Two sheet covers close the back of the oven, one above the other, and they meet on this crosspiece. It spans the rear posts, whose inner faces are 775.4 mm apart. The posts are 25.4 mm deep, and the covers lie flat on their rear faces and on yours.

The joint between the covers is 688.5 mm above the floor. M5 screws hold each cover along it, at −260, 0 and 260 mm from the cabinet's middle, 12 mm above the joint for the upper cover and 12 mm below for the lower. They are driven from the rear and come out for service. Both covers weigh about 16 kg together.

A clamp for two 12.7 mm pipes sits on top, 340 mm right of the middle seen from the front, seated at 713.9 mm with one M5 screw. Stay higher than 655 mm, where the pump's hatch opens. Sixty a year.

What sizes this rail is the room for two rows of screws, since its load is small: 160 N × 775 mm / (8 × 4,000 mm³) = 4 N/mm², even if the rail held both covers alone.

It is 50.8 × 25.4 mm tube of mild steel S235 with a 2.5 mm wall, sawn to 775.4 mm to fit between the posts and coated with the frame. The 50.8 mm side stands upright. Laid flat, the tube would offer only 12.7 mm on each side of the joint, and screws 12 mm out would run over its edges. The 25.4 mm depth matches the posts.

A 2.5 mm wall holds only three turns of an M5 thread, too few for screws that are undone at each service. The seven holes are therefore made for rivet nuts: 7 mm, countersunk to 9 mm, so that the nuts' heads lie flush and the covers stay flat. Six face the rear, and one on top takes the pipe clamp.

The part in build123d (millimetres):

```python
"""Rear rail. The origin is the middle of the tube: z = 0 is the joint between the covers, 688.5 above the floor, and +y points to the rear."""

import math
from build123d import *

DOWN = Rot(180, 0, 0)
FRONT = Rot(90, 0, 0)
REAR, LEFT, RIGHT = Rot(0, 0, 180) * FRONT, Rot(0, 0, -90) * FRONT, Rot(0, 0, 90) * FRONT
BOTH = (-1, 1)
INWARD = {-1: RIGHT, 1: LEFT}
T = 1.52
T_PLATE = 1.9
TUBE = 50.8
TUBE_FLAT = 25.4
POST_WALL = 2.5
RIVET_HOLE = 7
RIVET_SINK = 9
PACKER_T = 2
WIDTH, DEPTH, HEIGHT = 880, 1270, 1560
SIDE_X = WIDTH / 2
FACE_Y = 98
POST_X = SIDE_X - T - TUBE / 2
INNER_X = POST_X - TUBE / 2
FRONT_POST_Y, REAR_POST_Y = FACE_Y + T + TUBE_FLAT / 2, DEPTH - T - TUBE_FLAT / 2
POST_TOP = HEIGHT - T - TUBE_FLAT
DECK_Z, BULKHEAD_Y = 690, 876  # the hot box stands on the deck and ends at the bulkhead
DECK_UNDER = DECK_Z - T - TUBE_FLAT
DECK_RAIL_Z, REAR_SPLIT_Z = DECK_UNDER + TUBE_FLAT / 2, DECK_UNDER + TUBE / 2
SCREW_ROW = 12
TOWER_Y = 148
RIB_YS = (275, 440, 605)
FOOT_REACH = 33
BEAM_YS = (RIB_YS[0] + FOOT_REACH, RIB_YS[2] + FOOT_REACH)
TAPS_X = 48
SADDLE_X = 340
BOARD_X = -230
GAS_X = 296
GAS_CRANK = 36
HOSE_OFF = 20
WAY_PITCH = 11
HOLDER_L = 108
HOLDER_W = 16
HOLDER_T = 4
HOSE_X = GAS_X + HOSE_OFF
HOLDER_X = HOSE_X + WAY_PITCH / 2
TOWER = Pos(POST_X - SCREW_ROW, TOWER_Y, HEIGHT)
HOLDER_YS = (*[y - 15 for y in BEAM_YS], BULKHEAD_Y)  # beside the bolts of the vessel's feet
DECK_HOLDERS = [Pos(HOLDER_X, y, DECK_UNDER) * DOWN for y in HOLDER_YS]  # hoses run along the y of a holder or clip
DECK_CLIPS = [Pos(TAPS_X, y, DECK_UNDER) * DOWN for y in HOLDER_YS]
POST_ZS, REAR_ZS, LOW_ZS, ROOF_YS, ACROSS = (650, 935, 1220, 1505), (750, 1000, 1250, 1500), (180, 400, 620), (250, 570, 890, 1210), (-260, 0, 260)
BULKHEAD_SCREWS = [Pos(s * (INNER_X - PACKER_T - T), BULKHEAD_Y + TUBE_FLAT / 2, z) * INWARD[s] for s in BOTH for z in (760, 1110, 1460)]
HOLDER_HOLES, CLIP_HOLE = [Pos(s * (HOLDER_L - HOLDER_W) / 2, 0, HOLDER_T) for s in BOTH], Pos(0, 0, HOLDER_T)
HOLDER_SCREWS = [screw for holder, clip in zip(DECK_HOLDERS, DECK_CLIPS) for screw in (*[holder * hole for hole in HOLDER_HOLES], clip * CLIP_HOLE)]
TOWER_SCREWS = [TOWER * Pos(0, s * 21, 4) for s in BOTH]
BOARD_TOP_SCREWS = [Pos(BOARD_X + 20, y, DECK_UNDER - PACKER_T - T_PLATE) * DOWN for y in BEAM_YS]
GAS_TOP_SCREWS = [Pos(GAS_X - GAS_CRANK - 20, y, DECK_UNDER - PACKER_T - T_PLATE) * DOWN for y in BEAM_YS]
TOP_RAIL_NUTS = [Pos(s * SCREW_ROW, y, TUBE_FLAT) for s in BOTH for y in ROOF_YS]
RIVETED = {
    "Front post": ([Pos(s * POST_X, FRONT_POST_Y, 0) for s in BOTH], [Pos(s * SCREW_ROW, -TUBE_FLAT / 2, z) * FRONT for s in BOTH for z in POST_ZS]),
    "Rear post": ([Pos(s * POST_X, REAR_POST_Y, 0) for s in BOTH], [Pos(s * SCREW_ROW, TUBE_FLAT / 2, z) * REAR for s in BOTH for z in LOW_ZS + REAR_ZS]),
    "Bulkhead post": ([Pos(s * POST_X, BULKHEAD_Y + TUBE_FLAT / 2, 0) * Rot(0, 0, 90 - 90 * s) for s in BOTH],
                      [Pos(-TUBE / 2, 0, place.position.Z) * LEFT for place in BULKHEAD_SCREWS[:3]]),
    "Left top rail": ([Pos(-POST_X, 0, POST_TOP)], TOP_RAIL_NUTS),
    "Right top rail": ([Pos(POST_X, 0, POST_TOP)], TOP_RAIL_NUTS + [Pos(-SCREW_ROW, place.position.Y, TUBE_FLAT) for place in TOWER_SCREWS]),
    "Deck cross rail": ([Pos(0, BULKHEAD_Y, DECK_RAIL_Z)], [Pos(place.position.X, 0, -TUBE_FLAT / 2) * DOWN for place in HOLDER_SCREWS[:3]]),
    "Vessel beam": ([Pos(0, y, DECK_RAIL_Z) for y in BEAM_YS],
                    [Pos(place.position.X, place.position.Y - BEAM_YS[0], -TUBE_FLAT / 2) * DOWN for place in (*HOLDER_SCREWS[:3], BOARD_TOP_SCREWS[0], GAS_TOP_SCREWS[0])]),
    "Rear rail": ([Pos(0, REAR_POST_Y, REAR_SPLIT_Z)], [Pos(x, TUBE_FLAT / 2, s * SCREW_ROW) * REAR for x in ACROSS for s in BOTH] + [Pos(SADDLE_X, 0, TUBE / 2)]),
    "Rear top rail": ([Pos(0, REAR_POST_Y, POST_TOP)], [place for x in ACROSS for place in (Pos(x, TUBE_FLAT / 2, 0) * REAR, Pos(x, 0, TUBE / 2))])}
TUBES_AT, NUTS_IN = ({name: both[k] for name, both in RIVETED.items()} for k in (0, 1))


def filleted(points, closed):
    """Lines and arcs through (point, radius) pairs."""
    ends, count = [], len(points)
    for k, (point, radius) in enumerate(points):
        if not radius or not closed and k in (0, count - 1):
            ends.append((point, None, point))
            continue
        back, ahead = (points[k - 1][0] - point).normalized(), (points[(k + 1) % count][0] - point).normalized()
        half = math.acos(back.dot(ahead)) / 2
        leg = radius / math.tan(half)
        ends.append((point + back * leg, point + (back + ahead).normalized() * (radius / math.sin(half) - radius), point + ahead * leg))
    edges = []
    for k, (start, middle, end) in enumerate(ends):
        if middle is not None:
            edges.append(Edge.make_three_point_arc(start, middle, end))
        following = ends[(k + 1) % count][0]
        if (closed or k < count - 1) and (following - end).length > 1e-6:
            edges.append(Edge.make_line(end, following))
    return Wire(edges)


def outline(points):
    """A face through corners (u, v) or (u, v, radius)."""
    return Face(filleted([(Vector(p[0], p[1]), p[2] if len(p) > 2 else 0) for p in points], True))


def oblong(width, height, radius=0, u=0, v=0):
    return outline([(u + a * width / 2, v + b * height / 2, radius) for a, b in ((-1, -1), (1, -1), (1, 1), (-1, 1))])


def extruded(plane, way, sketch, start, end, mode):
    faces = sketch if isinstance(sketch, list) else [sketch]
    extrude([Pos(Vector(way) * start) * plane.location * face for face in faces], amount=end - start, dir=way, mode=mode)


def along_x(sketch, start, end, mode=Mode.ADD):
    """Extrudes a sketch in y and z."""
    extruded(Plane.YZ, (1, 0, 0), sketch, start, end, mode)


def rivet_holes(tube):
    """Countersunk holes through one wall, for the rivet nuts of this tube."""
    with Locations(*NUTS_IN[tube]):
        CounterSinkHole(RIVET_HOLE / 2, RIVET_SINK / 2, POST_WALL + 1, 90)


def box_tube(width, height, u, v, wall=POST_WALL):
    return Face(oblong(width, height, wall + 1, u, v).outer_wire(), [oblong(width - 2 * wall, height - 2 * wall, 1, u, v).outer_wire()])


with BuildPart() as rail:
    along_x(box_tube(TUBE_FLAT, TUBE, 0, 0), -INNER_X, INNER_X)
    rivet_holes("Rear rail")

result = rail.part
```
